This gear stays fixed while a camera head turns round it, and it also trips the head's two end-of-travel switches. Heights are from the deck it sits on, angles from the switch cam, in mm.

- Deck: 21 mm boss, 2.1 high; 4 mm peg, 2.8 high, at radius 20, 180°.
- Spindle flange above the boss: 25 across, heights 2.1–4.5. A 23 mm hub turns above it from height 5.2.
- Pinion: module 0.6, 18 teeth, centre distance 34.3, heights 0.5–7.3; it travels from 67 to 253°.
- Switch plungers: radius 41.2, height 4.8. At ±90° of pan each tip stands 2 mm beside the cam's centre line with 0.1 mm of stroke left, yet the head may run on by 1.8 mm.
- Stop walls: radii 30.2–32.6, from 4.5° either side of the cam.
- Ceiling: height 7.7; 6.0 at radii 17–23, under a boss on the head that sweeps from 30 to 232°.

Ratio 5.33:1, torque 0.16 N m, greased, 20,000 a year.

The plungers have no stroke for the overrun, so the cam itself must give. That points to acetal, which also runs well against a metal pinion, and to one moulding with the gear's teeth and a springy leaf.

The leaf is 2.6 mm thick, 6 mm high and 26 mm long from the hub, with a 4 mm round head. Bent 1.7 mm, its root strains by 3 × 2.6 × 1.7 / (2 × 26²) = 1%. It swings in a slot with 1.3 mm each side. The slot breaks the toothed rim, but the pinion never comes within 67° of it.

The boss alone centres the gear. The peg's slot grips on its flanks and leaves 0.28 mm each way radially, so the two do not fight. The web is 2 mm thick and lies just under the spindle's flange, which keeps the gear down. Height is 6.5 mm, under the 7.7 mm ceiling; the head's lower boss passes over the sunken web and never reaches the leaf. Six 7 mm holes pierce the web.

CAD program (build123d, mm):

```python
"""Pan gear. Centred by the base's boss, keyed by its peg and shut in by the spindle's flange; the pinion walks round it. Its leaf, along +x, presses the pan switches."""

import math
from build123d import *

def sin(angle):
    return math.sin(math.radians(angle))


def cos(angle):
    return math.cos(math.radians(angle))


def tan(angle):
    return math.tan(math.radians(angle))


def polar(radius, angle, aside=0.0):
    """The point at a radius and an angle, moved anticlockwise by aside."""
    return (radius * cos(angle) - aside * sin(angle), radius * sin(angle) + aside * cos(angle))


WALL = 2
DRAFT = 1
RIB_DRAFT = 0.6
ROOT_R = 0.8
KEY_PRESS = 0.04  # on the flats or the peg that key a moulded hub
BASE_BOSS_R = 10.5
GEAR_PEG_D = 4
GEAR_PEG_R = 20
LEAF_ANGLE = 45  # where the cam of the pan switches stands in the whole product, as PINION_ANGLE is for the pinion at mid-pan; here the cam lies on +x
PRESSURE_ANGLE = 20
PAN_MODULE = 0.6
PAN_TEETH = 96
PAN_BACKLASH = 0.06
PEG_SLOT_L = 0.6  # the peg grips only the flanks of a radial slot, so that the boss alone centres the gear
PAN_GEAR_W, PAN_GEAR_HUB_RS, PAN_GEAR_RIM_R, PAN_GEAR_HOLE_D, PAN_GEAR_HOLE_R = 6.5, (13, 15), 26, 7, 20.5
LEAF_T, LEAF_H, LEAF_GAP, LEAF_HEAD_D, LEAF_R = 2.6, 6, 1.3, 4, 41.2  # the springy cam of the pan switches
PINION_ANGLE = 205


def fan(inner, outer, span, middle=0.0):
    """A piece of a ring."""
    a, b = middle - span / 2, middle + span / 2
    with BuildSketch() as ring:
        with BuildLine():
            ThreePointArc(polar(outer, a), polar(outer, middle), polar(outer, b))
            Line(polar(outer, b), polar(inner, b))
            ThreePointArc(polar(inner, b), polar(inner, middle), polar(inner, a))
            Line(polar(inner, a), polar(outer, a))
        make_face()
    return ring.sketch


def involute_gear(module, teeth, backlash):
    """A full gear with a tooth on +x."""
    pitch = module * teeth / 2
    base, root, tip = pitch * cos(PRESSURE_ANGLE), pitch - 1.25 * module, pitch + module

    def involute(r):
        roll = math.acos(base / r)
        return math.degrees(math.tan(roll) - roll)

    def half(r):
        return 90 / teeth - math.degrees(backlash / 2 / pitch) + involute(pitch) - involute(max(r, base))

    foot = max(root, base)
    flank = [foot, (foot + tip) / 2, tip]
    step = 360 / teeth
    with BuildSketch() as gear:
        with BuildLine(mode=Mode.PRIVATE) as tooth:
            for side in (-1, 1):
                ThreePointArc(*[polar(r, side * half(r)) for r in flank])
                if root < base:
                    Line(polar(root, side * half(root)), polar(base, side * half(base)))
            ThreePointArc(polar(tip, -half(tip)), polar(tip, 0), polar(tip, half(tip)))
            ThreePointArc(polar(root, half(root)), polar(root, step / 2), polar(root, step - half(root)))
        add(Face(Wire([edge.rotate(Axis.Z, k * step) for k in range(teeth) for edge in tooth.edges()])))
    return gear.sketch


def turned(*points):
    """A solid of revolution about z from (radius, z) points."""
    with BuildPart() as body:
        with BuildSketch(Plane.XZ):
            Polygon(*points, align=None)
        revolve(axis=Axis.Z)
    return body.part


def post(d, z_from, z_to, draft=RIB_DRAFT):
    """A drafted round post: d at z_from, thinner toward z_to."""
    thin = d / 2 - abs(z_to - z_from) * tan(draft)
    return turned((0, z_from), (d / 2, z_from), (thin, z_to), (0, z_to))


def rib(start, end, t, z_from, z_to):
    """A drafted rib between two points: t at z_from, thinner toward z_to."""
    with BuildPart() as wall:
        with BuildSketch(Plane.XY.offset(z_from)):
            SlotCenterPoint((Vector(start) + Vector(end)) / 2, end, t)
        extrude(amount=z_to - z_from, taper=RIB_DRAFT)
    return wall.part


def leaf_slot():
    """The slot in the pan gear where its leaf swings; the pinion never comes there."""
    with BuildPart() as slot:
        with BuildSketch(Plane.XY.offset(PAN_GEAR_W)):
            with Locations((PAN_GEAR_HUB_RS[1], 0)):
                RectangleRounded(LEAF_R, LEAF_T + 2 * LEAF_GAP, 1, align=(Align.MIN, Align.CENTER))
        extrude(amount=-PAN_GEAR_W, taper=-RIB_DRAFT)
    return slot.part


(bore, hub), step, root = PAN_GEAR_HUB_RS, 360 / PAN_TEETH, PAN_MODULE * (PAN_TEETH / 2 - 1.25)
lean = (PAN_GEAR_W - WALL) * tan(2 * DRAFT)
with BuildPart() as gear:
    with BuildSketch():  # a tooth faces the pinion
        add(involute_gear(PAN_MODULE, PAN_TEETH, PAN_BACKLASH), rotation=PINION_ANGLE - LEAF_ANGLE)
        add(fan(root - 0.1, LEAF_R, 4 * step, (PINION_ANGLE - LEAF_ANGLE) % step - step / 2), mode=Mode.SUBTRACT)
        with Locations(*[polar(PAN_GEAR_HOLE_R, side * angle) for side in (-1, 1) for angle in (45, 90, 135)]):
            Circle(PAN_GEAR_HOLE_D / 2, mode=Mode.SUBTRACT)
        with Locations((-GEAR_PEG_R, 0)):
            SlotCenterToCenter(PEG_SLOT_L, GEAR_PEG_D - KEY_PRESS, mode=Mode.SUBTRACT)
        Circle(BASE_BOSS_R + 0.03, mode=Mode.SUBTRACT)
    extrude(amount=PAN_GEAR_W)
    with BuildPart(mode=Mode.SUBTRACT) as hollow:
        add(turned((hub, WALL), (PAN_GEAR_RIM_R - lean, WALL), (PAN_GEAR_RIM_R, PAN_GEAR_W), (hub - lean, PAN_GEAR_W)))
        fillet(hollow.edges().group_by(Axis.Z)[0].filter_by(GeomType.CIRCLE), ROOT_R)
        add(post(2 * bore, PAN_GEAR_W, WALL, DRAFT))
    add(leaf_slot(), mode=Mode.SUBTRACT)
    add(rib((hub - 0.5, 0), (LEAF_R, 0), LEAF_T, PAN_GEAR_W, PAN_GEAR_W - LEAF_H))
    with Locations((LEAF_R, 0)):
        add(post(LEAF_HEAD_D, PAN_GEAR_W, PAN_GEAR_W - LEAF_H))

result = gear.part
```
